Two of these, joined face to face, make one free-running front wheel of a robotic mower; with two wheels on each mower, 120,000 are needed a year. The axle lies 38 mm above the lawn. Measured from the joint, each half holds a 608 bearing, 22 mm across and 7 mm wide, with its outer face at 24.9 mm, and the fork's leg begins at 26.4 mm. The fork's crown passes 41 mm above the axle. The wheel rolls over soft, wet turf, turns on the spot as the fork swivels, and may for a moment carry the mower's whole 120 N.

A wheel this wide would need thick walls or deep cores in one piece. Split in the middle, it becomes two open cups from one mould, which are then welded. Polypropylene welds well and takes up no water.

The half uses almost all the width up to the leg, 25.4 mm, so that the wheel sinks less into soft turf. Its outside falls from 38 mm radius at the joint to 36.6 at 16 mm from it, and a 10 mm round leads on into the side. This barrel shape lets the wheel turn on the spot without a sharp edge cutting the grass.

The bearing's seat is 21.92 mm across, a light press fit, with a lead-in and a shoulder 7 mm deep. Rim and side wall are about 3 mm thick, or 2.5 mm where the side is sunk round the hub, and four 1.8 mm ribs tie the rim to the hub. They stop 1 mm short of the joint, clear of the weld.

The joint is two plain rings, rim and hub, so that a half fits on its own twin at any angle.

Both rings are moulded 0.5 mm past the finished joint, because a hot plate melts about that much off each half; without this stock, the bearings would end 1 mm too close together. There are no pegs to line the halves up: 1.5 mm long in sockets 1.8 mm deep, they would stop the halves after 0.3 mm in all, too soon for a sound weld. Pegs only 1.5 mm thick would melt even in holes in the hot plate, and the face round them would stay proud. The welding machine's nests line the halves up instead, and its stops set the width.

The part in CadQuery (millimetres):

```python
"""Caster wheel half. The welded joint lies on z = 0; rim and hub are moulded a little past it, as stock for the weld."""

import math
import cadquery as cq

RIB_DRAFT = math.tan(math.radians(0.6))
CASTER_R = 38
CASTER_W = 52
CASTER_PIN = 8
CASTER_BEARING = (CASTER_PIN, 22, 7)
WELD_STOCK = 0.5  # what the hot plate melts off each half


def fin(u0, u1, v0, v1, start, end):
    """A drafted rib, thickest at start."""
    draft = RIB_DRAFT * abs(end - start)
    return (
        cq.Workplane("YZ")
        .workplane(offset=u0)
        .polyline([(v0, start), (v1, start), (v1 - draft, end), (v0 + draft, end)])
        .close()
        .extrude(u1 - u0)
    )


CASTER_FACE = CASTER_W / 2 - 1.1
CASTER_SHOULDER = CASTER_FACE - CASTER_BEARING[2]

half, seat = CASTER_W / 2, CASTER_BEARING[1] / 2 - 0.04

wheel = (
    cq.Workplane("XZ")
    .polyline([
        (seat - 0.9, -WELD_STOCK),
        (seat + 1.4, -WELD_STOCK),
        (seat + 2.6, half - 3.6),
        (CASTER_R - 5.4, half - 3.6),
        (CASTER_R - 3.2, -WELD_STOCK),
        (CASTER_R, -WELD_STOCK),
        (CASTER_R - 2.2, half - 0.6),
        (22, half - 0.6),
        (21.5, CASTER_FACE),
        (seat + 0.5, CASTER_FACE),
        (seat + 0.04, CASTER_FACE - 0.5),
        (seat, CASTER_SHOULDER + 2.9),
        (seat, CASTER_SHOULDER),
        (seat - 1.2, CASTER_SHOULDER),
    ])
    .close()
    .revolve(360, (0, 0, 0), (0, 1, 0))
)
# Rim corners, inside and outside
wheel = wheel.edges("%CIRCLE").filter(lambda e: abs(e.radius() - (CASTER_R - 5.4)) < 1e-3).fillet(7)
wheel = wheel.edges("%CIRCLE").filter(lambda e: abs(e.radius() - (CASTER_R - 2.2)) < 1e-3).fillet(10)

rib = (
    cq.Workplane("XZ")
    .polyline([(seat + 1, 1), (CASTER_R - 2, 1), (CASTER_R - 4, half - 2.4), (seat + 1, half - 2.4)])
    .close()
    .extrude(2, both=True)
    .edges("|Y").edges(">Z").edges(">X")
    .fillet(8)
    .intersect(fin(0, 50, -0.9, 0.9, half - 2, 0))
)
for angle in (0, 90, 180, 270):
    wheel = wheel.union(rib.rotate((0, 0, 0), (0, 0, 1), angle))

result = wheel
```
